Two motor barrels in each robot arm, 2,400 a year, must be closed at the back over their circuit boards, and opened again for service. Each barrel is 56 mm outside and holds an insert with a 42 mm bore, flush with its end, and M2.5 threads on a 47 mm circle at ±30° and 180° from the side where the cables leave. On one of the two, a 4 mm thick bracket is clamped flat against the closure by the screws at ±30°, and another barrel turns 9 mm behind the end face, so the closure may be at most 3 mm thick. When that joint swings to its stops, 96° each way, the forearm's collar comes to 1.9 mm from the end face at the closure's edge, 90° from the cables on either side, and mustn't touch the closure; the room is a dry lab.

The bracket needs a flat, firm face, so the cover is 6061 rather than a thin pressing, and turned, since all but the cable way and two shallow steps is round. It is 56 mm across like the barrel, and 2 mm thick. With the bracket's 4 mm that leaves 3 mm to the barrel behind. A plain 2 mm cover would have no gap to the collar at the joint's stops: the two would just touch where the chamfer begins. So the outer face is milled 0.5 mm deeper at both sides, 90° from the cables, from 24 mm off the middle outward; that gives a gap of 0.4 mm, and clears the bracket and the sinks.

A rim 0.8 mm high and 41.96 mm across centres it in the insert's bore, so the edges line up before the screws go in. The holes are countersunk: on the barrel without a bracket the heads lie flush, and on the other the bracket lies flat over the two sinks.

At the cables' side a 7 mm notch is milled into the edge, and the rim is cut away there, so that nothing pinches them. The outer edge has a 1 mm chamfer, of which half is left at the two milled sides.

The part in CadQuery (millimetres):

```python
"""End cover."""

import math
import cadquery as cq

SLIP = 0.04
LEAD = 0.3
CLEAR = {2: 2.4, 2.5: 2.9, 3: 3.4, 4: 4.5, 5: 5.5, 6: 6.6}  # ISO 273 medium
SINK = 2.24  # ISO 10642 head, in diameters
D = 56
BOLT_R = 23.5
CUP_BORE = 42
COVER_H = 2
COVER_SCREW = 2.5
COVER_SCREWS = (-30, 30, 180)
COVER_NOTCH = (7, 3)
COVER_FLAT = 19.3
COVER_RELIEF = (24, 0.5)  # its start off the middle, and its depth


def polar(r, angle):
    return r * math.cos(math.radians(angle)), r * math.sin(math.radians(angle))


r, pilot = D / 2, (CUP_BORE - SLIP) / 2
underside = cq.Workplane(cq.Plane(origin=(0, 0, -COVER_H), xDir=(1, 0, 0), normal=(0, 0, -1)))

cover = (
    cq.Workplane("XZ")
    .polyline([
        (0, -COVER_H), (r - 1, -COVER_H), (r, 1 - COVER_H), (r, 0), (pilot, 0),
        (pilot, 0.8 - LEAD), (pilot - LEAD, 0.8), (pilot - 1, 0.8), (pilot - 1, -0.5), (0, -0.5),
    ])
    .close()
    .revolve(360, (0, 0, 0), (0, 1, 0))
    .copyWorkplane(underside)
    .pushPoints([polar(BOLT_R, a) for a in COVER_SCREWS])
    .cskHole(CLEAR[COVER_SCREW], SINK * COVER_SCREW, 90)
)

# way for the harness
notch = (
    cq.Workplane("XY", origin=(r, 0, -COVER_H))
    .box(2 * COVER_NOTCH[1], COVER_NOTCH[0], COVER_H, centered=(True, True, False))
)
# Keep the notch's full width and reach
notch = (
    cq.Workplane("XY", origin=(r, 0, -COVER_H))
    .rect(2 * COVER_NOTCH[1], COVER_NOTCH[0])
    .extrude(COVER_H)
)

# the pilot is open where the harness crosses it
flat = cq.Workplane("XY", origin=(COVER_FLAT, 0, 0)).box(r, 2 * r, 1, centered=(False, True, False))

# clears the forearm's collar at the joint's stops
relief = (
    cq.Workplane("XY", origin=(0, 0, -COVER_H))
    .pushPoints([(0, COVER_RELIEF[0] + r / 2), (0, -COVER_RELIEF[0] - r / 2)])
    .rect(2 * r, r)
    .extrude(COVER_RELIEF[1])
)

result = cover.cut(notch).cut(flat).cut(relief)
```
